A robot vacuum's suction duct is open underneath, and the chassis floor closes it. The joint must not leak at 2,000 Pa, or the fan draws air past the filter.

Plan sizes in mm from the fan's axis, x forward:
- The duct's rim is 2 thick. Round the fan its outer radius is 28.5, and straight walls at y ±28.5 run forward from there.
- They open into a cross chamber with its outer faces at x 32.2 and 40.8, y ±70.
- Rim to floor: 1.4, set by screw posts.
- Keep clear of posts 6 across at (0, ±38.5), and of another duct's wall at y -32.5 between x 7 and 31. From there that duct's side wall runs on at x 31.1, behind the cross chamber, past y -70.
- Keep clear too of the bin well's walls, whose rounded feet reach in to y ±70.3 from x 38.9 forward, and of the chassis's rear rim, whose foot reaches x -31.1.
- Fitted once, for the robot's life; 100,000 a year.

Soft, flat closed-cell foam, 2 mm thick, is squeezed to 1.4 under the rim. Open cells would let air through at so light a squeeze. That is 30%, enough to follow an uneven floor without lifting the duct off its posts.

Round the fan the gasket is a band 5.5 wide under a 2 mm wall. It reaches 2 mm inside the wall and 1.5 outside, so a slightly misplaced gasket still seals. Its outer edge at 30 stays 2.5 clear of the neighbouring duct, and 1.1 clear of the rear rim's foot.

Under the cross chamber it is a solid strip. The chamber is only 4.6 wide inside, and the same 2 mm margin along both walls would leave a slit of 0.6. Cutting that out gains nothing and makes the piece floppy to handle. There is less room outside the walls here: the strip stands out 0.4 behind the chamber and 0.2 at its front and ends, which leaves 0.7 to the other duct, but only 0.1 to the feet of the bin well's walls. Neither the die nor the gluing holds 0.1, so the strip as drawn is too long: it must end at y ±69.5. That leaves 0.8 to the feet, and 1.5 of each 2 mm end wall still bears on foam. The strip is lined up by the chamber's outer faces when it is glued.

One steel-rule die cuts the whole outline. The gasket is glued to the duct before the duct goes in, so it cannot shift unseen.

The model, in CadQuery:

```python
"""Duct gasket. Flat foam between the inlet duct and the floor. x = 0 lies 137 ahead of the fan's axis, z = 0 on the floor."""

import cadquery as cq

THIN = 2  # walls of the smaller mouldings
FAN_X = -137
PLENUM_X = -96.2
PLENUM_DEEP = 8.6
PLENUM_Y = 70
DUCT_GASKET_T = 2

back = PLENUM_X - PLENUM_DEEP


def duct_channel(more=0):
    radius = 26.5 + more
    return (
        cq.Workplane("XY")
        .moveTo(back, -radius)
        .lineTo(FAN_X, -radius)
        .threePointArc((FAN_X - radius, 0), (FAN_X, radius))
        .lineTo(back, radius)
        .close()
        .extrude(DUCT_GASKET_T)
    )


gasket = (
    cq.Workplane("XY", origin=(back - 0.4, 0, 0))
    .box(PLENUM_DEEP + 0.6, 2 * (PLENUM_Y + 0.2), DUCT_GASKET_T, centered=(False, True, False))
    .union(duct_channel(THIN + 1.5))
    .cut(duct_channel(-2))
)

result = gasket
```
